A rail cart for factory halls runs on four of these, 400 a year, at 24 m/min on 24 kg/m rail with heads 51 mm wide and 1,435 mm between them. The axle lies 175 mm above the rail, and the two wheels' middle planes are 1,480 mm apart; each sits with a press fit on a 100.08 mm shaft seat with a key 28 mm wide that stands 6 mm proud, between bearing housings 110 mm apart, in a slot 116 mm wide with room for a radius of 220 mm. It carries 77 kN, 109 kN standing in a proof test, takes about 8 kN sideways when it guides the cart, and passes up to 2,300 N m when the brake stops it.

The axle's height fixes the tread at 350 mm. On the rail head the load is 77,000 / (350 x 51) = 4.3 N/mm2, rolling for years, so the tread must be hard. I cast the wheel in 42CrMo4 and quench it. Sand casting puts the hollows in from the start, and 400 a year pay for the pattern.

The width is 100 mm, 5 mm clear of each housing. The guiding flange is on the inner side, 390 mm across and 20 mm thick at its root, with a 10 degree face and a 5 mm root radius. It leaves 7.5 mm of play at each rail. A 50 mm web joins hub and rim; the hollows beside it are 18 and 32 mm deep, with sloped walls that let the sand go.

The bore is 100 mm, so the press fit is 0.08. Six 9 mm holes in the web clamp the wheel for machining. Bore, tread and flange are ground in one holding after the quench, so they run true to each other.

The part in FreeCAD (millimetres):

```python
"""Wheel."""

import math
import FreeCAD as App
import Part
from FreeCAD import Vector

TREAD_D, FLANGE_D, WHEEL_W = 350, 390, 100
FLANGE_T, FLANGE_ANGLE, FLANGE_ROOT_R, RIM_CHAMFER = 20, 10, 5, 3
WHEEL_HUB_D, WHEEL_RIM_D, WHEEL_DISH = 160, 285, (18, 32)  # inner and outer dish
WEB_HOLE, WEB_HOLE_PCD, WEB_HOLES = 9, 222, 6
KEY_SHAFT, KEY_WIDTH, KEY_HUB_DEPTH = 100, 28, 6.4  # DIN 6885 A


def polar(radius, degrees):
    return radius * math.cos(math.radians(degrees)), radius * math.sin(math.radians(degrees))


def bolt_circle(pcd, count, start=0):
    return [polar(pcd / 2, start + 360 * k / count) for k in range(count)]


def outline(*points):
    """A polygon through (x, z), or (x, z, radius) for a rounded corner."""
    corners = [Vector(p[0], 0, p[1]) for p in points]
    bends = []  # start, middle and end of each corner
    for i, p in enumerate(points):
        corner = corners[i]
        if len(p) == 2:
            bends.append((corner, corner, corner))
            continue
        radius = p[2]
        back = (corners[i - 1] - corner).normalize()
        ahead = (corners[(i + 1) % len(corners)] - corner).normalize()
        half = back.getAngle(ahead) / 2
        setback = radius / math.tan(half)
        middle = corner + (back + ahead).normalize() * (radius / math.sin(half) - radius)
        bends.append((corner + back * setback, middle, corner + ahead * setback))
    edges = []
    for i, (start, middle, end) in enumerate(bends):
        edges.append(Part.LineSegment(bends[i - 1][2], start).toShape())
        if len(points[i]) == 3:
            edges.append(Part.Arc(start, middle, end).toShape())
    return Part.Face(Part.Wire(edges))


def keyway():
    return Part.makeBox(KEY_SHAFT / 2 + KEY_HUB_DEPTH, KEY_WIDTH, 400, Vector(0, -KEY_WIDTH / 2, -200))


def wheel_dish(side):
    """The section of the cast hollow between hub and rim; side -1 is the flange's."""
    depth = WHEEL_DISH[side > 0]
    floor, mouth = side * (WHEEL_W / 2 - depth), side * (WHEEL_W / 2 + 10)
    lean = (depth + 10) * math.tan(math.radians(10))
    hub, rim = WHEEL_HUB_D / 2, WHEEL_RIM_D / 2
    return outline((hub, mouth), (hub + lean, floor, 10), (rim - lean, floor, 10), (rim, mouth))


def wheel_section():
    face, bore, tread, tip = WHEEL_W / 2, KEY_SHAFT / 2, TREAD_D / 2, FLANGE_D / 2
    root = FLANGE_T - face
    crest = root - (tip - RIM_CHAMFER - tread) * math.tan(math.radians(FLANGE_ANGLE))
    return outline(
        (bore, 1 - face), (bore + 1, -face), (tip - RIM_CHAMFER, -face), (tip, RIM_CHAMFER - face), (tip, crest - RIM_CHAMFER), (tip - RIM_CHAMFER, crest),
        (tread, root, FLANGE_ROOT_R), (tread, face - RIM_CHAMFER), (tread - RIM_CHAMFER, face), (bore + 1, face), (bore, face - 1))


wheel = wheel_section().revolve(Vector(0, 0, 0), Vector(0, 0, 1), 360)
for side in (-1, 1):
    wheel = wheel.cut(wheel_dish(side).revolve(Vector(0, 0, 0), Vector(0, 0, 1), 360))
wheel = wheel.cut(keyway())
for x, y in bolt_circle(WEB_HOLE_PCD, WEB_HOLES):
    # clamping holes: too large for the lathe, it is roughed on the mill before its tread is ground
    wheel = wheel.cut(Part.makeCylinder(WEB_HOLE / 2, 2 * WHEEL_W, Vector(x, y, -WHEEL_W)))

result = wheel
Part.show(result)
```
